A toy robot's eyes glow as broken rings, and this part spreads the lamps' orange light into them. It lies against the back of a dark mask, 1.2 mm thick, whose rear face is a sphere of 183.5 mm radius centred 15.5 mm below the midpoint between the eyes. From that midpoint the eyes lie 18.6 mm to each side. Each has slots from 4.9 to 7.8 and from 10.2 to 12.8 mm radius, bridged by a level bar 2.8 mm high. The faceplate is 0.7 mm in front of the mask. From behind, a lamp holder closes on the part with a round rim of about 26 mm inside and 28.4 mm outside diameter at each eye. The mask's 4.4 mm posts pass 10 mm above and below the midpoint. There is no load but the holder's grip; 100,000 a year.

Eight separate arcs would be slow to place, so I make both eyes one piece. It is moulded in translucent yellow-green ABS, which scatters the lamp's spot. It gives the rings their colour only while they are unlit: it passes the lamp's orange but can't turn it green, so they glow orange.

A domed sheet 1 mm thick joins everything behind the mask: a 29 mm disc at each eye and a bar 8 mm high between them. The discs reach past the holder's rims, which trap the part, so it needs no screw or cement of its own. The bar passes between the two posts.

The arcs rise from the sheet through the slots with 0.1 mm of play on each side. They stand 0.6 mm in front of the mask and stop 0.1 mm short of the faceplate. The glowing edge is thus close behind the tinted face and looks sharp, yet the faceplate isn't pushed forward. The 3 mm gaps in the rings clear the mask's bars.

CAD program (CadQuery, mm):

```python
"""Eye rings. The translucent rings that stand through the mask.

They are drawn where they lie in the robot, which looks along -y with z up: the midpoint between the eyes is at x = 0, z = 103.5.
"""

import cadquery as cq

GAP = 0.1
HEAD_SEAM = -7
FACE_Y, FACE_Z, FACE_R = -26.7, 88, 187  # the face is part of a sphere
BEZEL_LIP = 1.1
PLATE_SUNK = 0.4
PLATE_T = 1.2
MASK_T = 1.2
RINGS_T = 1
MASK_BACK = BEZEL_LIP + PLATE_T + MASK_T
EYE_X, EYE_Z, EYE_RINGS, EYE_SPLIT = 18.6, 103.5, ((10.3, 12.7), (5, 7.7)), 3
CUP_D = 26


def pairs(*points):
    """Each point and its mirror image."""
    return [(side * x, z) for x, z in points for side in (1, -1)]


def face_ball(inset):
    return cq.Workplane("XY", origin=(0, FACE_Y + FACE_R, FACE_Z)).sphere(FACE_R - inset)


def face_layer(sketch, front, back):
    """What of a sketch lies between two depths behind the face."""
    return (
        cq.Workplane("XZ", origin=(0, HEAD_SEAM, 0))
        .placeSketch(sketch)
        .extrude(HEAD_SEAM - (FACE_Y - 1))
        .intersect(face_ball(front))
        .cut(face_ball(back))
    )


def eye_rings():
    s = cq.Sketch().push(pairs((EYE_X, EYE_Z)))
    for inner, outer in EYE_RINGS:
        s = s.circle(outer).circle(inner, mode="s")
    return s.reset().push([(0, EYE_Z)]).rect(80, EYE_SPLIT, mode="s").reset()


sheet = (
    cq.Sketch()
    .push(pairs((EYE_X, EYE_Z)))
    .circle((CUP_D + 3) / 2)
    .reset()
    .push([(0, EYE_Z)])
    .rect(2 * EYE_X, 8)
    .reset()
    .clean()
)

result = face_layer(sheet, MASK_BACK, MASK_BACK + RINGS_T).union(
    face_layer(eye_rings(), PLATE_SUNK + PLATE_T + GAP, MASK_BACK + GAP)
)
```
